- One washer for two jobs in a panel gantry, eight per machine, 96 a year.
- Job 1: keep a gear or coupling hub on a 32 mm shaft. The hub stands 1 mm past the shaft's end, which has a central M10 thread. In the tightest place the washer sits in a recess 42 mm across and 8 mm deep, and another part turns 6 mm beyond the recess.
- Job 2: sit on a 20 mm sliding rod, also with an M10 thread in its end, and hang the rod on a flat block around a 24 mm hole. Load about 550 N, with light knocks each time the rod drops back.
- In job 2 an inductive switch with 4 mm range stands beside the rod, its face 22 mm from the axis. It must sense the washer when the rod is down.

One disc serves both jobs if it is larger than 32 mm and fits a 42 mm recess. At 40 mm across it overlaps the hub by 4 mm and the block's hole by 8 mm. It also ends 2 mm from the switch, inside its range. The switch decides the material too: it must be steel, since aluminium would shorten the range.

The screw is countersunk, so nothing stands proud toward the part that turns nearby. An M10 countersunk head is 6.2 mm deep; 8 mm of thickness leaves 1.8 mm below the cone and comes out flush with the recess.

It is turned from free-cutting bar in one clamping: face, drill, countersink, a 1 mm chamfer on the outer edge, part off. One washer for all eight places gives a batch of 96 a year instead of two small ones.

CAD program (FreeCAD, mm):

```python
"""End washer."""

import FreeCAD as App
import Part
from FreeCAD import Vector

CLEAR = {4: 4.5, 5: 5.5, 6: 6.6, 8: 9, 10: 11, 12: 13.5, 14: 16, 16: 17.5, 20: 24}
WASHER_D, WASHER_T = 40, 8


def drill(part, places, d, depth):
    for place in places:
        part = part.cut(Part.makeCylinder(d / 2, depth, place - Vector(0, 0, depth)))
    return part


def countersink(part, places, m, t):
    """For an ISO 10642 head at places, through a plate t thick."""
    part = drill(part, places, CLEAR[m], t)
    depth = 0.62 * m
    for place in places:
        part = part.cut(Part.makeCone(m / 2, 1.12 * m, depth, place - Vector(0, 0, depth)))
    return part


def lead_in(part, d, zs, size):
    """Chamfers the round edges of diameter d at the heights zs."""
    edges = [e for e in part.Edges if isinstance(e.Curve, Part.Circle) and abs(2 * e.Curve.Radius - d) < 0.001 and any(abs(e.Curve.Center.z - z) < 0.001 for z in zs)]
    return part.makeChamfer(size, edges)


p = Part.makeCylinder(WASHER_D / 2, WASHER_T)
p = lead_in(p, WASHER_D, [WASHER_T], 1)
p = countersink(p, [Vector(0, 0, WASHER_T)], 10, WASHER_T)

result = p
Part.show(result)
```
